Tray of a slide-in drone battery; its outside is also the rear belly. Drone coordinates in mm: x left, y to the tail, z from the floor.
- Lithium pouch cell, 25 x 48 x 10.3, tabs forward; may swell by 1 in height. A soft foam pad, 18 x 36 x 2, lies between it and the lid.
- Charge board, 27 x 11 x 0.8: underside at z 12.8, centre y −4.1, holes (±11.2, −0.9) for 1.4 x 5 screws. Facing forward: a power socket at x 0 (two blades, 4 apart) and a Micro-USB socket at x 8.7, 8.2 wide. Neither may meet the cell.
- A lid closes it at z 18.3. The lid's edges slide in hooks of the drone's frame, which carry the pack; the hooks start 15.7 from the middle, at z 17.1 to 18.1.
- The belly ahead ends in a wall from y −12.3 to −11.2, with an opening 11 wide whose sill is at z 7.8. The pack locks there by itself and is freed by one thumb.
- Flush with that belly: underside at z 5.5, 31 wide at the lid, sides leaning 3 degrees.
- Rear feet at (±9.6, 40), down to z 0, carry about a third of 135 g.
- 50,000 a year, plus spares.

A lithium cell needs a case that does not feed a fire, and a latch needs plastic that springs. PC-ABS in a V0 grade gives both, moulded with 1.1 mm walls and hollow feet.

The cell lies on the floor and ends at z 16.9. That leaves 1.4 mm below the lid for the foam pad and the cell's swelling. A cell swollen by 1 mm squeezes the pad from 2 mm to 0.4 mm, so the foam must be soft enough for that. A 1 mm bulkhead at y 2.1 keeps the cell off the charge board, and ribs tie the board's two bosses to it.

The latch is part of the floor: a tongue 10 mm wide and 1.4 mm thick, between two slots. Its barb hangs 0.8 mm below the sill, behind the wall. A ramp on its tip lifts it over as the pack slides in. There it bends by 0.8 mm over 13.6 mm, a strain of 1.5 × 1.4 × 0.8 / 13.6² = 0.9%. A thumb halfway along strains it more, so its life is to be tested. Four ribs under the tongue show the thumb where to press.

Two mouths in the front wall open up to the rim, so they need no slide. The 1.25 mm gap between the tongue and the wall above it does need one, drawn forward.

The part in FreeCAD (millimetres):

```python
"""Battery case."""

import math
import FreeCAD as App
import Part
from FreeCAD import Vector

WALL = 1.1
DRAFT, SHUT_DRAFT = 1, 3  # the second where the mould's halves meet in an opening
SIDES = (1, -1)
BELLY_Z = 5.5
DECK_Z = 19.6  # underside of the drone's frame, where BELLY_HW is measured
DIMPLE_D = 1.8
DIMPLE_DEPTH = 0.25
PACK_DIMPLE_YS = (14, 40)
SCREW_L = 5
PILOT_D = 1.1
BOSS_D = 3.2
THIN_BOARD_T = 0.8
CHARGE_Z = 12.8
CHARGE_HOLES = ((11.2, -0.9), (-11.2, -0.9))
BELLY_HW, BELLY_LEAN, BELLY_R, JOINT_Y, JOINT_GAP = 15.6, 3, 4, -11, 0.2
FOOT = (4.8, 9.4)
FOOT_X = 9.6
REAR_FOOT_Y = 40
PACK_TAIL_Y = 55.6
PACK_CORNER_Y = 52.4
LID_Z = 18.3
TONGUE_W = 10
TONGUE_SLOT = 1.1
TONGUE_ROOT_Y = 1
TONGUE_TIP_Y = -14.6
LIP_Z = 7.8
BARB = 0.8
TONGUE_T = 1.4
TONGUE_TOP_Z = LIP_Z + 1.2
TONGUE_ROOM_Z = LIP_Z + 2.45
BULKHEAD_Y, BULKHEAD_T, BULKHEAD_Z = 2.1, 1, 14.4  # between the cell and its board
BLADE_X = 2
SOCKET_Z = CHARGE_Z + THIN_BOARD_T
USB_X, USB_W = 8.7, 8.2  # mouth of a Micro-USB B receptacle
MOUTHS = ((0, 2 * BLADE_X + 2.6, SOCKET_Z + 0.1), (USB_X, USB_W, SOCKET_Z - 0.2))  # x, width, sill


def slope(degrees):
    return math.tan(math.radians(degrees))


def posts(places, root, tip, d, draft=0.5):
    """Bosses or cored holes along z, d across at the tip and drafted toward the root."""
    radii = (d / 2 + abs(tip - root) * slope(draft), d / 2)
    if tip < root:
        radii = radii[::-1]
    return [Part.makeCone(*radii, abs(tip - root), Vector(x, y, min(root, tip))) for x, y in places]


def holes(places, z0, z1, d):
    return [Part.makeCylinder(d / 2, z1 - z0, Vector(x, y, z0)) for x, y in places]


def block(xs, ys, zs):
    return Part.makeBox(abs(xs[1] - xs[0]), abs(ys[1] - ys[0]), abs(zs[1] - zs[0]), Vector(min(xs), min(ys), min(zs)))


def rectangle(at, size, z):
    """Corners of a rectangle centred on a point."""
    (x, y), (w, l) = at, (size[0] / 2, size[1] / 2)
    return [Vector(x - w, y - l, z), Vector(x + w, y - l, z), Vector(x + w, y + l, z), Vector(x - w, y + l, z)]


def rib(at, size, root, tip, draft=DRAFT):
    """A rib or cored slot along z, of that size at its tip."""
    grown = [side + 2 * abs(tip - root) * slope(draft) for side in size]
    wires = []
    for z, sides in ((root, grown), (tip, size)):
        points = rectangle(at, sides, z)
        wires.append(Part.makePolygon(points + points[:1]))
    return Part.makeLoft(wires, True, True)


def rounded(points, r):
    """A closed wire through convex corners, each rounded to r."""
    arcs, edges = [], []
    for i, p in enumerate(points):
        u = (points[i - 1] - p).normalize()
        v = (points[(i + 1) % len(points)] - p).normalize()
        half = u.getAngle(v) / 2
        inward = (u + v).normalize()
        reach = r / math.tan(half)
        arcs.append((p + u * reach, p + inward * (r / math.sin(half) - r), p + v * reach))
    for i, arc in enumerate(arcs):
        edges.append(Part.Arc(*arc).toShape())
        edges.append(Part.makeLine(arc[2], arcs[(i + 1) % len(arcs)][0]))
    return Part.Wire(edges)


def dimples(places, z):
    """Shallow dishes in a face that looks down."""
    return posts(places, z - DIMPLE_DEPTH, z + DIMPLE_DEPTH, DIMPLE_D, 50)


def pack_plan(inset, z, front_y, shrink=0):
    """Outline of the pack at z, with all its sides moved inward by shrink."""
    hw = BELLY_HW - inset - (DECK_Z - LID_Z) * slope(BELLY_LEAN)
    bulge = PACK_TAIL_Y - PACK_CORNER_Y
    tail_r = (hw ** 2 + bulge ** 2) / (2 * bulge)
    tail_y = PACK_TAIL_Y - inset - tail_r  # centre of the tail's arc
    r = BELLY_R + 1.5 - inset
    # centre of the rounded corner, and the angle its arc spans
    cx = hw - r
    cy = tail_y + math.sqrt((tail_r - r) ** 2 - cx ** 2)
    angle = math.atan2(cy - tail_y, cx)

    hw, tail_r, r, front_y = hw - shrink, tail_r - shrink, r - shrink, front_y + shrink
    mx, my = cx + r * math.cos(angle / 2), cy + r * math.sin(angle / 2)
    tx, ty = cx + r * math.cos(angle), cy + r * math.sin(angle)
    return Part.Wire([
        Part.makeLine(Vector(-hw, front_y, z), Vector(hw, front_y, z)),
        Part.makeLine(Vector(hw, front_y, z), Vector(hw, cy, z)),
        Part.Arc(Vector(hw, cy, z), Vector(mx, my, z), Vector(tx, ty, z)).toShape(),
        Part.Arc(Vector(tx, ty, z), Vector(0, tail_y + tail_r, z), Vector(-tx, ty, z)).toShape(),
        Part.Arc(Vector(-tx, ty, z), Vector(-mx, my, z), Vector(-hw, cy, z)).toShape(),
        Part.makeLine(Vector(-hw, cy, z), Vector(-hw, front_y, z)),
    ])


def pack_form(inset):
    floor_z = BELLY_Z + inset
    top = pack_plan(inset, LID_Z, JOINT_Y - 10)
    bottom = pack_plan(inset, floor_z, JOINT_Y - 10, (LID_Z - floor_z) * slope(BELLY_LEAN))
    form = Part.makeLoft([bottom, top], True, True)
    edges = [e for e in form.Edges if e.CenterOfMass.z < floor_z + 0.01 and e.CenterOfMass.y > JOINT_Y]
    form = form.makeFillet(BELLY_R - inset, edges)
    return form.common(rib((0, JOINT_Y + JOINT_GAP + inset + 40), (50, 80), LID_Z, 0, 0.6))


def foot(inset):
    """A left foot, its cut corner toward +y, standing on z = 0."""
    w, l = FOOT[0] / 2 - inset, FOOT[1] / 2 - inset
    plans = []
    for z, less, back in ((1.2 * inset, 0.55, 1.8), (BELLY_Z + 2.5 * inset + 0.6, 0, 0)):
        a, b = w - less, l - less
        corners = ((-a, -b + back), (a, -b + back), (a, b - 1.5 * a), (0.1 * a, b), (-a, b))
        plans.append(rounded([Vector(x, y, z) for x, y in corners], 0.7 - 0.4 * inset))
    return Part.makeLoft(plans, True, True)


def feet(inset, y):
    left = foot(inset)
    right = left.mirror(Vector(0, 0, 0), Vector(1, 0, 0))
    return [left.translated(Vector(FOOT_X, y, 0)), right.translated(Vector(-FOOT_X, y, 0))]


def thumb_rib(y, length, width, height):
    """A round-ended rib across the tongue, hanging from the belly."""
    r, z = width / 2, BELLY_Z
    x = length / 2 - r
    wire = Part.Wire([
        Part.makeLine(Vector(-x, y - r, z), Vector(x, y - r, z)),
        Part.Arc(Vector(x, y - r, z), Vector(x + r, y, z), Vector(x, y + r, z)).toShape(),
        Part.makeLine(Vector(x, y + r, z), Vector(-x, y + r, z)),
        Part.Arc(Vector(-x, y + r, z), Vector(-x - r, y, z), Vector(-x, y - r, z)).toShape(),
    ])
    return Part.Face(wire).extrude(Vector(0, 0, -height))


def make_battery_case():
    slot_x, front = TONGUE_W / 2 + TONGUE_SLOT, JOINT_Y + JOINT_GAP

    room = pack_form(WALL).fuse(feet(WALL, REAR_FOOT_Y)).removeSplitter()
    room = room.cut(posts(CHARGE_HOLES, BELLY_Z, CHARGE_Z, BOSS_D))
    room = room.cut(rib((0, BULKHEAD_Y), (2 * BELLY_HW, BULKHEAD_T), BELLY_Z, BULKHEAD_Z, 0.5))
    for x, y in CHARGE_HOLES:  # tie the bosses to it
        room = room.cut(rib((x, (y + BULKHEAD_Y) / 2), (1, BULKHEAD_Y - y), BELLY_Z, CHARGE_Z - 0.5, 0.5))

    case = pack_form(0).fuse(feet(0, REAR_FOOT_Y)).removeSplitter()
    case = case.cut(room)
    case = case.cut(holes(CHARGE_HOLES, SOCKET_Z - SCREW_L - 0.7, CHARGE_Z, PILOT_D))
    case = case.cut(dimples([(0, y) for y in PACK_DIMPLE_YS], BELLY_Z))

    # latch tongue with its barb and thumb ribs
    case = case.cut(block((-slot_x, slot_x), (JOINT_Y - 1, front + WALL + 0.3), (BELLY_Z, TONGUE_ROOM_Z)))
    for s in SIDES:
        case = case.cut(block((s * TONGUE_W / 2, s * slot_x), (JOINT_Y, TONGUE_ROOT_Y), (BELLY_Z, BELLY_Z + WALL)))
    catch, under, top = JOINT_Y - JOINT_GAP - WALL - 0.35, LIP_Z + 0.2, TONGUE_TOP_Z
    profile = [
        (TONGUE_ROOT_Y + 0.9, BELLY_Z + WALL),
        (TONGUE_ROOT_Y + 0.7, BELLY_Z + TONGUE_T),
        (front + 2, BELLY_Z + TONGUE_T),
        (front + WALL, top),
        (TONGUE_TIP_Y, top),
        (TONGUE_TIP_Y, under + 0.2),
        (catch - 0.4, LIP_Z - BARB),
        (catch, LIP_Z - BARB),
        (catch, under),
        (front - 0.05, under),
        (front, BELLY_Z),
        (TONGUE_ROOT_Y + 0.9, BELLY_Z),
    ]
    points = [Vector(-TONGUE_W / 2, y, z) for y, z in profile]
    tongue = Part.Face(Part.makePolygon(points + points[:1])).extrude(Vector(TONGUE_W, 0, 0))
    case = case.fuse(tongue).removeSplitter()

    height = 0.35
    down = Vector(0, 0, -height)
    rim_y = TONGUE_ROOT_Y - 1
    zs = (BELLY_Z - height, BELLY_Z)
    rim = Part.Face(rounded(rectangle((0, rim_y), (2 * slot_x + 2.4, 6.4), BELLY_Z), 3)).extrude(down)
    rim = rim.cut(Part.Face(rounded(rectangle((0, rim_y), (2 * slot_x + 0.2, 4.2), BELLY_Z), 1.9)).extrude(down))
    # the rim's open side also trims the thumb ribs
    opening = block((-slot_x - 2, slot_x + 2), (rim_y - 4, rim_y), zs)
    rim = rim.cut(opening)
    legs = [block((s * (slot_x + 0.1), s * (slot_x + 1.2)), (front + 0.5, rim_y), zs) for s in SIDES]
    rim = rim.fuse(legs).removeSplitter()
    # the fourth rib of the row would lie wholly in the opening
    ribs = [thumb_rib(JOINT_Y + 5.6 + (i - 1.5) * 2.4, TONGUE_W - 1.4, 1.3, height).cut(opening) for i in range(3)]
    case = case.fuse([rim] + ribs).removeSplitter()

    # mouths of the power socket and the charging socket
    for x, w, sill in MOUTHS:
        case = case.cut(rib((x, front), (w, 2 * WALL + 0.6), LID_Z, sill, SHUT_DRAFT))
    return case.removeSplitter()


result = make_battery_case()
Part.show(result)
```
